The right wall of a digging head, beside its auger. Positions are forward and up from the auger's axis, in mm; the floor is at -112.
- A folded hood joins the inner face. Its outer profile runs (64, 108), (54, 140), (-48, 110), (-118, 38), (-118, -54), (-66, -106). A 6 mm floor plate joins it at the bottom, from -66 to 48.
- A bearing housing 96 in diameter passes through, on four M8 screws on a 118 circle at 45°.
- An 8 mm drive plate lies outside, on two M10 bolts at (-41, 86) and (-11, 98). It can carry a filler for any opening in this wall.
- The auger is 200 across. It is welded up complete, with a 45 mm shaft end that reaches through this wall, and must go in from the front.
- A chain pulls on the bearing with 9.8 kN, upward and 22° to the rear.
- Scrapes along rock; 50 a year.

The auger can't be threaded in endwise, so the wall has to open. A slot 47 mm wide runs from the bearing's bore to the front edge and lets the 45 mm shaft end in with 1 mm on each side. The chain pulls up and back, onto the closed part of the bore, so the slot doesn't weaken the side that works.

The plate is 10 mm S355, laser-cut. That gives the M8 and M10 screws enough thread. If the housing ever slips in its 96.6 mm hole, the chain presses it on the edge with only 9,800 / (96 × 10) = 10 MPa.

Its outline stands about 4 mm outside the hood, which leaves a ledge for the weld. The front edge ends at 96 mm, 4 short of the auger's sweep, so the flights meet the silt first. The lower front corner has an 80 mm radius, which rides over stones.

The part in build123d (millimetres):

```python
"""End plate right. x is forward and z up from the floor; the auger's axis lies at x = 1658, z = 112.
The plate's middle is y = 0, and its outer face looks toward -y."""

import math
from build123d import *

X = Vector(1, 0, 0)
Y = Vector(0, 1, 0)
CUT = Mode.SUBTRACT
END_PLATE_T = 10
END_PLATE_FRONT = 1754
AUGER_AT = (1658, 112)
AUGER_D = 200
AUGER_CUP = (96, 40)
AUGER_PCD = 118
STUB_SLOT = 47
CHAIN_CENTRES = 190
CHAIN_LEAN = 22


def seat(at, way, x=None):
    """A place whose z points along way."""
    way = Vector(way)
    return Plane(Vector(at), x_dir=x or (Y if abs(way.X) > 0.99 else X - way * way.dot(X) / way.dot(way)), z_dir=way).location


def polar(r, degrees):
    return r * math.cos(math.radians(degrees)), r * math.sin(math.radians(degrees))


def ring_of(d, count, start=0):
    return [polar(d / 2, start + 360 * k / count) for k in range(count)]


def outline(points):
    """A face on XY through corners (x, y) or (x, y, radius)."""
    spans = []
    for before, here, after in zip(points[-1:] + points[:-1], points, points[1:] + points[:1]):
        p, r = Vector(*here[:2]), here[2] if len(here) > 2 else 0
        a, b = (Vector(*before[:2]) - p).normalized(), (Vector(*after[:2]) - p).normalized()
        half = math.radians(a.get_angle(b)) / 2
        spans.append([p + a * (r / math.tan(half)), p + (a + b).normalized() * (r / math.sin(half) - r), p + b * (r / math.tan(half))] if r else [p])
    edges = []
    for span, following in zip(spans, spans[1:] + spans[:1]):
        edges += [Edge.make_three_point_arc(*span)] if len(span) > 1 else []
        edges += [Edge.make_line(span[-1], following[0])] if (span[-1] - following[0]).length > 1e-6 else []
    face = Face(Wire(edges))
    return face if face.normal_at().Z > 0 else -face


def pierce(places, d, depth=30):
    """Round holes through a wall, at places whose z is square to it."""
    with Locations(*places):
        Cylinder(d / 2, depth, mode=CUT)


def holes(points, d):
    """Round holes in the sketch at hand."""
    with Locations(*points):
        Circle(d / 2, mode=CUT)


def rectangle(w, h, x=0, y=0):
    return [(x - w / 2, y - h / 2), (x + w / 2, y - h / 2), (x + w / 2, y + h / 2), (x - w / 2, y + h / 2)]


def side_plane(y):
    """Sketches in x and z at y; extrusions go toward -y."""
    return Plane.XZ.offset(-y)


CHAIN_ACROSS, CHAIN_ALONG = Vector(*polar(1, CHAIN_LEAN)), Vector(*polar(1, CHAIN_LEAN + 90))
CUP_BOLTS = [tuple(Vector(*AUGER_AT) + Vector(*p))[:2] for p in ring_of(AUGER_PCD, 4, 45)]
PLATE_BOLTS = [tuple(Vector(*AUGER_AT) + CHAIN_ALONG * CHAIN_CENTRES / 2 + CHAIN_ACROSS * across)[:2] for across in (-6, 26)]


def make_end_plate_left():
    with BuildPart() as plate:
        with BuildSketch(Plane.XZ):
            add(outline([(1536, 56, 8), (1586, 0, 8), (END_PLATE_FRONT, 0, 80), (END_PLATE_FRONT, 134, 5), (1720, 158, 5), (1738, 188, 5), (1714, 257, 4), (1608, 226, 8), (1536, 152, 8)]))
            holes([AUGER_AT], AUGER_CUP[0] + 0.6)
            holes(CUP_BOLTS, 8)
        extrude(amount=END_PLATE_T / 2, both=True)
    return plate.part


def stub_slot(play):
    """The way by which the auger's drive stub comes in from the front."""
    return outline(rectangle(AUGER_D, STUB_SLOT - play, AUGER_AT[0] + AUGER_D / 2, AUGER_AT[1])).moved(side_plane(END_PLATE_T).location)


with BuildPart() as plate:
    add(make_end_plate_left())
    extrude(stub_slot(0), 2 * END_PLATE_T, dir=-Y, mode=CUT)
    pierce([seat((x, 0, z), Y) for x, z in PLATE_BOLTS], 10)

result = plate.part
```
